This part closes the top of a free-standing control cabinet in a cutting shop.

- The cabinet's body is a folded wrap of 2 mm steel sheet, 440 mm wide and 300 mm deep outside, with 4 mm outside corner radii. Its upper edge is level all round.
- The back is open between two lips of 25 mm. A removable door lies against the rear face, so nothing may project behind it.
- The lid stays on for good and must keep out falling dust and sparks.
- People will put things on it: allow 5 kg in the middle.
- Body and lid are coated together.
- 120 are needed a year.

A flat sheet is enough. It sits on the upper edge of the walls and is stitch-welded there before the cabinet is powder-coated. Folded rims would add four bends and a fit over the body, and a rear rim would foul the door.

The outline repeats the body's, 440 x 300 mm with 4 mm corners, so the edges run flush.

I use 2 mm DC01, the body's thickness, which suits welding the two together. Even if only the side walls carried it, 50 N in the middle would bend it by 50 × 440³ / (48 × 210 000 × 200) = 2.1 mm at 28 MPa; the front wall reduces that.

The blank is laser-cut. Its edges get a 0.25 mm break by hand, because they are exposed at the top of the cabinet. It has no holes, so nothing can fall through onto the electronics.

CAD program (build123d, mm):

```python
"""Console lid."""

from functools import cache
from build123d import *

UP = (0, 0, 1)
EDGE_BREAK = 0.25  # dressed by hand on the cut edges of sheets and sections that are too large to tumble


def pair(half, middle=0):
    return [middle - half, middle + half]


CONSOLE_W = 440
CONSOLE_D = 300
CONSOLE_T = 2


def break_edges(part, t):
    """Chamfers both sides of each cut face of the sheet that is being built."""
    across = lambda edge: abs(edge.length - t) < 1e-3
    cut_faces = [face for face in part.faces() if any(map(across, face.edges()))]
    chamfer([edge for face in cut_faces for edge in face.edges() if not across(edge)], EDGE_BREAK)


def outline(*corners, r=0):
    """A closed sketch through (x, y) or (x, y, radius)."""
    with BuildSketch() as sketch:
        Polygon(*[c[:2] for c in corners], align=None)
        for c in corners:
            if radius := (c[2] if len(c) > 2 else r):
                fillet(sketch.vertices().sort_by_distance((c[0], c[1], 0))[0], radius)
    return sketch.sketch


def frame_of(xs, ys, r=0):
    return outline((xs[0], ys[0]), (xs[1], ys[0]), (xs[1], ys[1]), (xs[0], ys[1]), r=r)


def along_z(section, z0, z1, mode=Mode.ADD):
    extrude(Plane.XY.offset(z0) * section, z1 - z0, dir=UP, mode=mode)


@cache
def make_console_lid(dressed=True):
    with BuildPart() as lid:
        along_z(frame_of(pair(CONSOLE_W / 2), pair(CONSOLE_D / 2), 2 * CONSOLE_T), -CONSOLE_T, 0)
        if dressed:
            break_edges(lid, CONSOLE_T)
    return lid.part


result = make_console_lid()
```
